- The last rotating member of a planetary gearbox: three planets drive it, and it drives a splined shaft. 35 Nm both ways, 740 rpm, in grease.
- Datum: the shoulder for its only bearing, 17 × 35 × 10 mm, which lies in front.
- Planets: 12.2 mm across, 14 mm wide, front faces 6.5 mm behind the datum. Their 4 mm pins lie 10.5 mm from the axis, 120 degrees apart, with 1,111 N on each.
- A 0.5 mm washer lies at each end of each planet. The sun gear between the planets is 10.8 mm across, and its 6 mm nose ends 0.2 mm behind the datum.
- A separate ring holds the pins' rear ends. It must be joined rigidly to this part, on a plane 22.2 mm behind the datum. Round each pin it has a pad, 13.15 mm across, that stands 1 mm in front of that plane.
- The shaft's spline has 24 teeth, module 0.5, 20 degrees, 13 mm over the tips, and lies 0.5 to 12.5 mm in front of the datum.
- All turns inside a toothed ring of 31.5 mm bore.
- 1,500 a year.

A 4 mm pin held at one end would see 1,111 × 7.7 / 6.28 = 1,360 MPa, so this part has to reach past the planets to the rear ring. Three posts, 16.4 mm long, do that.

The piece is turned from 42CrMo4 bar and the posts are milled out. They fill the space between 15 and 30 mm diameter, scalloped to 13.2 mm round each pin, which clears the planets by 0.5 mm. Each post has an M3 thread in its end.

The screws alone would not hold the rear ring. Half the torque, 17.5 Nm, passes through it, which is 516 N at each post. An M3 screw of class 12.9, tightened to 2 Nm, clamps with about 3,300 N, and at a friction of 0.12 that holds only 400 N. So the ring's seats and pads are also bonded to the degreased posts with retaining compound: at 10 MPa, the 70 mm² of each post's end hold another 700 N.

The disc is 5 mm thick. Its pin holes are reamed through the rear ring in one set-up, so the planets stand parallel.

The hub's journal is ground to 17.006 mm for a light press in the bearing, with a groove for a retaining ring. The spline is broached right through. The wall under the groove is 1.6 mm, the hub's thinnest, and would see only about 70 MPa in torsion even if all 35 Nm passed through it.

The model, in FreeCAD:

```python
"""Output carrier.

z = 0 is at the posts' rear ends, 22.2 mm behind the brief's datum, and z runs forward.
Sizes such as SECOND_AT and CARRIER_END are stations along the spindle; the datum is station 252.5, GEAR_BEARING_AT.
"""

import math
import FreeCAD as App
import Part
from FreeCAD import Vector

EDGE = 0.3
LEAD_IN = 0.5
CLIP_PLAY = 0.1
BEARING_FIT = 0.006
M3_D, M3_PITCH = 3, 0.5
B6003_BORE, B6003_WIDTH = 17, 10
SW17_GROOVE, SW17_THICK = 16.4, 1.2


def slot_of(ring_thick):
    """The width of a snap ring's groove."""
    return ring_thick + CLIP_PLAY


M3_DEPTH = 7
MODULE = 0.5
PRESSURE_ANGLE = 20
PLANETS = 3
SECOND_SUN_TEETH, SECOND_PLANET_TEETH = 19, 23
INPUT_SPLINE_TEETH, INPUT_SPLINE_BACKLASH = 24, 0.04
SPLINE_PLAY = 0.12


def tip_d(teeth):
    return MODULE * (teeth + 2)


CARRIER_D = 30.6
PIN_D = 4
PIN_PRESS = 0.02
SHIM_THICK = 0.5
SHIM_PLAY = 0.1
SECOND_AT = 232
SECOND_WIDTH = 14
PAD_HEIGHT = 1
PADS_END = SECOND_AT - SHIM_THICK - 2 * SHIM_PLAY
POSTS_START = PADS_END - PAD_HEIGHT
POSTS_END = SECOND_AT + SECOND_WIDTH + SHIM_THICK + 2 * SHIM_PLAY
POST_R = 11.3
POST_ANGLE = 60
POST_D = 30
POST_BORE = 15
PLANET_ROOM_D = 13.2
POST_CORNER = 0.8
CARRIER_PLATE_END, GEAR_BEARING_AT, CARRIER_END = 251.7, 252.5, 265
GEAR_BEARING_END = GEAR_BEARING_AT + B6003_WIDTH
INPUT_BORE = MODULE * (INPUT_SPLINE_TEETH - 2)


def polar(r, angle):
    return Vector(r * math.cos(math.radians(angle)), r * math.sin(math.radians(angle)), 0)


def revolved(points):
    """A solid of revolution about z from its (r, z) half section."""
    outline = [Vector(r, 0, z) for r, z in points]
    section = Part.Face(Part.makePolygon(outline + outline[:1]))
    return section.revolve(Vector(0, 0, 0), Vector(0, 0, 1), 360)


def turned_carrier():
    """The plate and the bearing seat, with the bore for the input spline."""
    seat, groove, bore = (B6003_BORE + BEARING_FIT) / 2, SW17_GROOVE / 2, INPUT_BORE / 2
    groove_end = GEAR_BEARING_END + slot_of(SW17_THICK)
    stations = [
        (CARRIER_D / 2, POSTS_END),
        (CARRIER_D / 2, CARRIER_PLATE_END - EDGE),
        (CARRIER_D / 2 - EDGE, CARRIER_PLATE_END),
        (21 / 2, CARRIER_PLATE_END),
        (21 / 2, GEAR_BEARING_AT),
        (seat, GEAR_BEARING_AT),
        (seat, GEAR_BEARING_END),
        (groove, GEAR_BEARING_END),
        (groove, groove_end),
        (seat, groove_end),
        (seat, CARRIER_END - EDGE),
        (seat - EDGE, CARRIER_END),
        (bore + LEAD_IN, CARRIER_END),
        (bore, CARRIER_END - LEAD_IN),
        (bore, POSTS_END),
    ]
    turned = revolved([(r, station - POSTS_START) for r, station in stations])
    # half a tooth round, so that the seam falls where the broach cuts
    return turned.rotated(Vector(0, 0, 0), Vector(0, 0, 1), 180 / INPUT_SPLINE_TEETH)


def flank(teeth, backlash, low, high, count):
    """(r, angle from the tooth's middle) up one involute flank, from radius low to radius high."""
    alpha, pitch_r = math.radians(PRESSURE_ANGLE), MODULE * teeth / 2
    base = pitch_r * math.cos(alpha)
    half = (MODULE * math.pi / 2 - backlash) / 2 / pitch_r + math.tan(alpha) - alpha
    start = max(low, base)
    radii = [start + (high - start) * k / (count - 1) for k in range(count)]
    points = []
    for r in radii:
        pressure = math.acos(min(1, base / r))
        points.append((r, math.degrees(half - math.tan(pressure) + pressure)))
    return ([(low, points[0][1])] if low < base else []) + points


def teeth_outline(teeth, backlash, root, tip):
    """A toothed outline between two diameters, with a gap on +x."""
    side, pitch = flank(teeth, backlash, root / 2, tip / 2, 3), 360 / teeth
    edges = []
    for k in range(teeth):
        middle = (k + 0.5) * pitch
        rise = [polar(r, middle - angle) for r, angle in side]
        fall = [polar(r, middle + angle) for r, angle in reversed(side)]
        if len(rise) > 3:
            edges.append(Part.LineSegment(*rise[:2]).toShape())
        edges.append(Part.Arc(*rise[-3:]).toShape())
        edges.append(Part.Arc(rise[-1], polar(tip / 2, middle), fall[0]).toShape())
        edges.append(Part.Arc(*fall[:3]).toShape())
        if len(fall) > 3:
            edges.append(Part.LineSegment(*fall[-2:]).toShape())
        edges.append(Part.Arc(*[polar(root / 2, middle + angle) for angle in (side[0][1], pitch / 2, pitch - side[0][1])]).toShape())
    return Part.Face(Part.Wire(edges))


def drilled_depth(pitch, depth):
    """How far the core drill's full diameter goes under a blind thread."""
    return depth + 3 * pitch


def tap_hole(d, pitch, depth):
    """A blind tapped hole, going forward from z = 0."""
    core, deep = (d - pitch) / 2, drilled_depth(pitch, depth)
    return revolved([(0, 0), (d / 2, 0), (d / 2, depth), (core, depth), (core, deep), (0, deep + 0.6 * core)])


PLANET_ANGLES = [k * 360 / PLANETS for k in range(PLANETS)]
SECOND_R = MODULE * (SECOND_SUN_TEETH + SECOND_PLANET_TEETH) / 2


def at_planets(shape, turn=0):
    """Copies of a shape, one for each planet, turned about the spindle."""
    return [shape.rotated(Vector(0, 0, 0), Vector(0, 0, 1), angle + turn) for angle in PLANET_ANGLES]


def make_posts(high):
    """The three posts that stand between the planets."""
    ring = Part.makeCylinder(POST_D / 2, high).cut(Part.makeCylinder(POST_BORE / 2, high))
    room = Part.makeCylinder(PLANET_ROOM_D / 2, high, Vector(SECOND_R, 0, 0))
    posts = []
    for post in ring.cut(at_planets(room)).Solids:
        corners = [e for e in post.Edges if e.BoundBox.ZLength > high / 2]
        posts.append(post.makeFillet(POST_CORNER, corners))
    return posts


posts_high = POSTS_END - POSTS_START
broach = teeth_outline(INPUT_SPLINE_TEETH, INPUT_SPLINE_BACKLASH - SPLINE_PLAY, INPUT_BORE - 0.2,
                       tip_d(INPUT_SPLINE_TEETH) + MODULE / 2).extrude(Vector(0, 0, CARRIER_END - POSTS_START))
pin_hole = Part.makeCylinder((PIN_D - PIN_PRESS) / 2, GEAR_BEARING_AT - POSTS_END, Vector(SECOND_R, 0, posts_high))
post_thread = tap_hole(M3_D, M3_PITCH, M3_DEPTH).translated(Vector(POST_R, 0, 0))

carrier = turned_carrier().cut(broach)
carrier = carrier.cut(at_planets(pin_hole))
carrier = carrier.fuse(make_posts(posts_high))
carrier = carrier.cut(at_planets(post_thread, POST_ANGLE))

result = carrier
Part.show(result)
```
